- Ties a robot's turret to the crank at its elbow, so that the crank stays level as the lower arm swings.
- Datum: the turret pivot; u runs to the crank pivot at 1,050 mm. Depth runs from the turret-side face.
- Turret end: carries a pressed 35 mm pin that points out of the datum face. Its 50 × 8 mm head has its underside at depth 38.
- Crank end: turns on a 35 mm pin in two 32007 bearings (62 mm outside), parted by a 62 mm circlip at depth 32 to 34. A 75 × 8 mm cap closes the datum face; a 7 mm seal ends at 58.
- Room: depth −2 to 60. With the arm fully back, a boss of 134 mm radius crosses the link's plane, centred at u 697 and 158 mm to one side.
- Load: 4 kN in work, 28.5 kN in a rare overrun.
- Solvent vapour and wash-down; 120 a year.

A straight link doesn't fit. Even one 66 mm deep would pass 158 − 33 = 125 mm from the boss's centre, inside its 134 mm radius. So the link bows 135 mm away from it.

The bow turns push and pull into bending. In the overrun the middle sees 28,500 × 135 = 3.8 kN m. An I-section 66 mm deep and 32 mm thick, with 8 mm flanges and a 10 mm web, has a modulus of about 16,300 mm³. Bending and direct stress come to about 265 MPa. Ductile iron of the 500 grade yields at 320. The pins also load the link to one side of its web, by up to 51 mm at the turret. That adds bending across it and may take it past yield, so the link must be checked after an overrun. In normal work the same sum gives under 40 MPa.

Sand casting gives the curve and the three pockets on each side directly. Both eyes are 92 mm across, 58 mm long for the bearings and 46 mm for the pin. They are bored after casting, while screws through two 6.6 mm holes hold the link. One through bore with a circlip groove seats both bearings in line.

The model, in build123d:

```python
"""Rear link. x is u, from the turret pivot; depth 0 is at y = 122 and depth runs toward +y. The link bows toward +z, away from the boss."""

import math
from collections import defaultdict, namedtuple
from functools import cache
from build123d import *

ARM = 1050
DRAFT = 1.5
Round = namedtuple("Round", "x y r")         # an outline runs round this circle (r < 0: a hollow)
Corner = namedtuple("Corner", "x y r")       # an outline turns at this point, rounded by r
Spot = namedtuple("Spot", "at out")          # a place on a face, and the way out of that face


def polar(radius, angle, centre=(0, 0)):
    return centre[0] + radius * math.cos(math.radians(angle)), centre[1] + radius * math.sin(math.radians(angle))


def disc(d, centre=(0, 0)):
    return [Round(*centre, d / 2)]


def near(y, points):
    return [Spot((x, y, z), (0, -1, 0)) for x, z in points]


def far(y, points):
    return [Spot((x, y, z), (0, 1, 0)) for x, z in points]


def lifted(spots, by):
    return [Spot(tuple(a + by * o for a, o in zip(s.at, s.out)), s.out) for s in spots]


LEAD_IN = 0.8
HOLD_HOLE = 6.6                              # through a casting, for the screws that hold it while it is bored
EYE, EYE_LENGTH, EYE_GAP, BOSS_LENGTH = 92, 58, 2, 46
PIN = 35
PIN_HEAD = 50
PIN_HEAD_HEIGHT = 8
BEARING_WIDTH = 18
CUP_SEAT = 61.95
CIRCLIP, CIRCLIP_GROOVE, CIRCLIP_GROOVE_WIDTH = 2, 65, 2.15      # DIN 472 for a 62 bore: both cups stand on it
CAP = 75
CAP_DEPTH = 8
NUT_AT = 3
NUT_HEIGHT = 11
FIRST_SEAT = NUT_AT + NUT_HEIGHT + BEARING_WIDTH        # depth of the circlip under the cap face
SECOND_SEAT = FIRST_SEAT + CIRCLIP
POST_Y = 62                                  # cap face of the turret's eye, in which this link's pin turns
LINK_Y = POST_Y + EYE_LENGTH + EYE_GAP       # this link's datum face, depth 0
LINK_PARTING, LINK_THICK, LINK_WEB, LINK_FLANGE = LINK_Y + 24, 32, 10, 8
REAR_DEPTH, REAR_BOW, REAR_PADS = 66, 135, [78 + 298 * k for k in range(4)]
LINK_PAD = 28
SIDE = Plane.XZ                              # sketches across the arm's plane; its normal is -y


def tangent(a, b):
    """Heading of the straight that leaves circle a and meets circle b."""
    lean = (b.r - a.r) / math.hypot(b.x - a.x, b.y - a.y)
    return math.atan2(b.y - a.y, b.x - a.x) - math.asin(round(lean) if abs(abs(lean) - 1) < 1e-9 else lean)


def swing(before, after):
    return (after - before + math.pi) % math.tau - math.pi


def rounds(outline, closed=True):
    """An outline, counter-clockwise, as the circles that it runs round."""
    if len(outline) == 1:
        return list(outline)
    bare = [Round(c.x, c.y, 0) if isinstance(c, Corner) else c for c in outline]
    ways = [tangent(a, b) for a, b in zip(bare, bare[1:] + bare[:1])]
    found = []
    for k, c in enumerate(outline):
        if isinstance(c, Corner) and c.r and (closed or 0 < k < len(outline) - 1):
            turn = swing(ways[k - 1], ways[k])
            r, inward = math.copysign(c.r, turn), ways[k - 1] + turn / 2 + math.pi / 2
            found.append(Round(*polar(r / math.cos(turn / 2), math.degrees(inward), c), r))
        else:
            found.append(bare[k])
    return found


Run = namedtuple("Run", "start end centre r heading turn")      # a straight (turn 0) or an arc


def runs(outline, inset=0, closed=True):
    """The straights and arcs of an outline, moved to its left by inset."""
    circles = [Round(c.x, c.y, c.r - inset) for c in rounds(outline, closed)]
    on = lambda c, heading: polar(c.r, math.degrees(heading) - 90, c)
    if len(circles) == 1:
        return [Run(on(circles[0], a), on(circles[0], a + math.pi), circles[0][:2], circles[0].r, a, math.pi) for a in (0, math.pi)]
    pairs = list(zip(circles, circles[1:] + circles[:closed]))
    ways, found = [tangent(a, b) for a, b in pairs], []
    for k, (a, b) in enumerate(pairs):
        found.append(Run(on(a, ways[k]), on(b, ways[k]), None, 0, ways[k], 0))
        if closed or k < len(pairs) - 1:
            after = ways[(k + 1) % len(ways)]
            turn = (after - ways[k]) % math.tau if b.r > 0 else -((ways[k] - after) % math.tau)
            found.append(Run(on(b, ways[k]), on(b, after), b[:2], b.r, ways[k], turn))
    return found


def length_of(run):
    return run.r * run.turn if run.turn else math.dist(run.start, run.end)


def point_on(run, share):
    """Point and heading at that share of a run."""
    heading = run.heading + run.turn * share
    if run.turn:
        return polar(run.r, math.degrees(heading) - 90, run.centre), heading
    return polar(length_of(run) * share, math.degrees(heading), run.start), heading


def edges_of(path, z=0):
    return [Edge.make_three_point_arc((*r.start, z), (*point_on(r, 0.5)[0], z), (*r.end, z)) if r.turn else Edge.make_line((*r.start, z), (*r.end, z))
            for r in path if length_of(r) > 1e-6]


def wire(outline, inset=0, z=0):
    if len(outline) == 1:
        return Wire([Edge.make_circle(outline[0].r - inset, Plane((outline[0].x, outline[0].y, z)))])
    return Wire(edges_of(runs(outline, inset), z))


def drafted(outline, low, high, parting, edge=(0, 0), inset=0, plane=Plane.XY, draft=DRAFT):
    """A cast body from low to high: widest at the parting, drafted away from it, its two end edges rounded."""
    widest = min(max(parting, low), high)
    solid = Solid.make_loft([wire(outline, inset + abs(z - widest) * math.tan(math.radians(draft)), z) for z in sorted({low, widest, high})], ruled=True)
    for z, r in zip((low, high), edge):
        if r:
            solid = solid.fillet(r, [e for e in solid.edges() if abs(e.start_point().Z - z) + abs((e @ 0.5).Z - z) < 1e-4])
    return plane * solid


def slab(outline, y0, y1, parting, edge=(0, 0), inset=0):
    """The same across the arm's plane, from y0 to y1."""
    return drafted(outline, -y1, -y0, -parting, edge[::-1], inset, SIDE)


def blended(solid, r, where=lambda at: True):
    """Fillets a casting's inside corners: all, or those whose middle lies where asked."""
    sides, corners = defaultdict(list), []
    for face in solid.faces():
        for edge in face.edges():
            sides[edge].append(face)
    for edge, faces in sides.items():
        if len(faces) == 2 and where(edge @ 0.5):
            a, b = (face.normal_at(edge @ 0.5) for face in faces)
            corners += [edge] * (a.dot(b) < 0.96 and solid.is_inside(edge @ 0.5 + (a - b).normalized() * 0.2))
    return solid.fillet(r, corners)


def place(spot, spin=0):
    across = (0, 1, 0) if abs(spot.out[0]) > 0.999 else (1, 0, 0) if abs(spot.out[0]) < 1e-9 else Vector(0, 0, 1).cross(Vector(spot.out)) if abs(spot.out[2]) < 1e-9 else (0, 1, 0)
    return Plane(spot.at, across, spot.out).location * Rot(0, 0, spin)


def turned_solid(profile):
    """A solid of revolution about z through (diameter, z)."""
    return Solid.revolve(Face(Wire.make_polygon([(d / 2, 0, z) for d, z in profile])), 360, Axis.Z)


def bore(spots, *steps, lead=0, over=0):
    """Stepped holes: each step is (diameter, depth under the face). over: they also clear what stands above the face."""
    mouth = steps[0][0] + 2 * lead
    profile, depth = [(0, over), (mouth, over)] + [(mouth, 0)] * bool(over and lead), lead
    for k, (d, to) in enumerate(steps):
        profile += [(d, -depth)] * bool(k or lead) + [(d, -to)]
        depth = to
    tool = turned_solid(profile + [(0, -depth)])
    add([place(s) * tool for s in spots], mode=Mode.SUBTRACT)


def bearing_eye(spot):
    """Cap recess, and one bore for both cups with the circlip's groove between them."""
    bore([spot], (CAP, CAP_DEPTH), (CUP_SEAT, FIRST_SEAT), (CIRCLIP_GROOVE, FIRST_SEAT + CIRCLIP_GROOVE_WIDTH), lead=LEAD_IN)
    bore([Spot(lifted([spot], -EYE_LENGTH)[0].at, tuple(-o for o in spot.out))], (CUP_SEAT, EYE_LENGTH - SECOND_SEAT), lead=LEAD_IN)


def pin_eye(spot):
    """The pin's press seat, with a recess for its head."""
    bore([spot], (PIN_HEAD + 2, PIN_HEAD_HEIGHT), (PIN, BOSS_LENGTH), lead=LEAD_IN)


def bowed(u, v, bow):
    """A point of a link that bows by so much at its middle: u along the chord, v off the centre line."""
    if not bow:
        return u, v
    radius = (ARM ** 2 / 4 + bow ** 2) / (2 * bow)
    return polar(radius + v, math.degrees(math.acos((u - ARM / 2) / radius)), (ARM / 2, bow - radius))


def link_band(u0, u1, half, bow, r):
    """The outline of a stretch of a link."""
    ends = [Round(*bowed(u, v * (half - r), bow), r) for u, v in ((u0 + r, 1), (u0 + r, -1), (u1 - r, -1), (u1 - r, 1))]
    if not bow:
        return ends
    radius = (ARM ** 2 / 4 + bow ** 2) / (2 * bow)
    centre = (ARM / 2, bow - radius)
    return [*ends[:2], Round(*centre, half - radius), *ends[2:], Round(*centre, radius + half)]


def link_holes(pads, bow):
    """In the web next to each eye: they hold the link for boring."""
    return [bowed(u, 0, bow) for u in (pads[0] + 32, pads[-1] - 32)]


@cache
def link_body(depth, bow, pads, bearing_at):
    y0, y1 = LINK_PARTING - LINK_THICK / 2, LINK_PARTING + LINK_THICK / 2
    with BuildPart() as part:
        add(slab(link_band(0, ARM, depth / 2, bow, 8), y0, y1, LINK_PARTING, (3, 3)))
        for a, b in zip(pads, pads[1:]):
            pocket = link_band(a + 20, b - 20, depth / 2 - LINK_FLANGE, bow, 10)
            add([slab(pocket, y0 - 1, LINK_PARTING - LINK_WEB / 2, y0 - 1, (0, 3)), slab(pocket, LINK_PARTING + LINK_WEB / 2, y1 + 1, y1 + 1, (3, 0))], mode=Mode.SUBTRACT)
        add([slab(disc(LINK_PAD, bowed(u, 0, bow)), y0 - 2, y1 + 2, LINK_PARTING, (1, 1)) for u in pads])
        add(slab(disc(EYE, (bearing_at, 0)), LINK_Y, LINK_Y + EYE_LENGTH, LINK_PARTING, (2, 2)))
        add(slab(disc(EYE, (ARM - bearing_at, 0)), LINK_Y, LINK_Y + BOSS_LENGTH, LINK_PARTING, (2, 2)))
    return blended(part.part.solid(), 5, lambda at: min(math.hypot(x - at.X, at.Z) for x in (0, ARM)) < EYE / 2 + 0.5)


REAR_LINK = (REAR_DEPTH, REAR_BOW, tuple(REAR_PADS), ARM)


def link(depth, bow, pads, bearing_at):
    with BuildPart() as part:
        add(link_body(depth, bow, pads, bearing_at))
        bearing_eye(near(LINK_Y, [(bearing_at, 0)])[0])
        pin_eye(far(LINK_Y + BOSS_LENGTH, [(ARM - bearing_at, 0)])[0])
        bore(near(LINK_Y, link_holes(pads, bow)), (HOLD_HOLE, BOSS_LENGTH))
    return part.part


result = link(*REAR_LINK)
```
